A position switch shows its state by a small red lamp inside a case filled with opaque resin. This window brings the light out.

- Opening in the case: 3.65 x 1.65 mm with rounded corners, centred 9.9 mm from the switch's tip. The case's top lies 2.6 mm above the stem's axis, and the window ends flush with it.
- A circuit board stands on edge below, its top edge at 1.95 mm. One face lies in the switch's middle plane.
- The lamp is on that face, 11.2 mm from the tip. Seen from the tip, with the case's top up, it is to the right of the board. It stands 0.75 mm off the board, and its upper side is at 1.5 mm.
- Liquid resin is poured in later and must neither leak out nor cover the light's path.
- IP67.

Resin would fill the 0.45 mm between the lamp and the underside of a plain pane and shut off the light. So the window has a tongue, 0.7 mm square, that reaches down beside the board to the lamp's upper side and keeps that path clear.

The pane is 3.6 x 1.6 mm and 0.65 mm thick. It rests on the board's edge, which sets it flush with the case without a ledge. It is 0.05 mm smaller than the opening, which leaves a film of glue to hold back the liquid resin. Its corners have a 0.3 mm radius.

Clear polyamide is chosen because it bonds with the same glue as a polyamide case. The piece is injection moulded and gated on the tongue: the gate's mark then lies buried in resin, and the edges that fit the opening stay clean.

The model, in CadQuery:

```python
"""Lamp window, in its place in the switch: X runs from the switch's tip, Z up from the stem's axis, and the lamp is on the -Y side of the middle plane."""

import cadquery as cq

STEM_TOP = 2.6
BLOCK_R = 0.3
WINDOW_X, WINDOW_L, WINDOW_W = 9.9, 3.6, 1.6
WINDOW_TONGUE = 0.7
BOARD_Y = (-1.15, 1.95, 4.4, 7.2)
PACKAGES = {"TDFN-6": (3.3, 3.1, 0.8), "SOT-323": (2.7, 2.4, 1.2), "SOD-523": (2, 0.9, 0.6), "0402": (1.6, 0.8, 0.75)}  # with their solder
PARTS = {  # package, x, y, turn
    "U1": ("TDFN-6", 8.2, 0.4, 180),
    "C1": ("0402", 11.2, -0.3, 0),
    "D2": ("0402", 11.2, 1.1, 0),  # lamp
    "R1": ("0402", 13.2, 1.1, 0),
    "D1": ("SOD-523", 14.85, 1.1, 90),  # Schottky, against reversed supply
    "R2": ("0402", 17.8, 3.1, 0),
    "D3": ("SOD-523", 16.85, -0.3, 180),  # clamps a relay's surge
    "Q1": ("SOT-323", 17.7, 5.3, 90),  # PNP output
}

window = (
    cq.Workplane("XY", origin=(WINDOW_X, 0, STEM_TOP))
    .rect(WINDOW_L, WINDOW_W)
    .extrude(BOARD_Y[1] - STEM_TOP)
    .edges("|Z")
    .fillet(BLOCK_R)
)

# A tongue leads the light up from the lamp
package, x, z, _ = PARTS["D2"]
tongue = (
    cq.Workplane("XY", origin=(x, -WINDOW_TONGUE / 2, z + PACKAGES[package][1] / 2))
    .rect(WINDOW_TONGUE, WINDOW_TONGUE)
    .extrude(BOARD_Y[1] - z)
)

result = window.union(tongue)
```
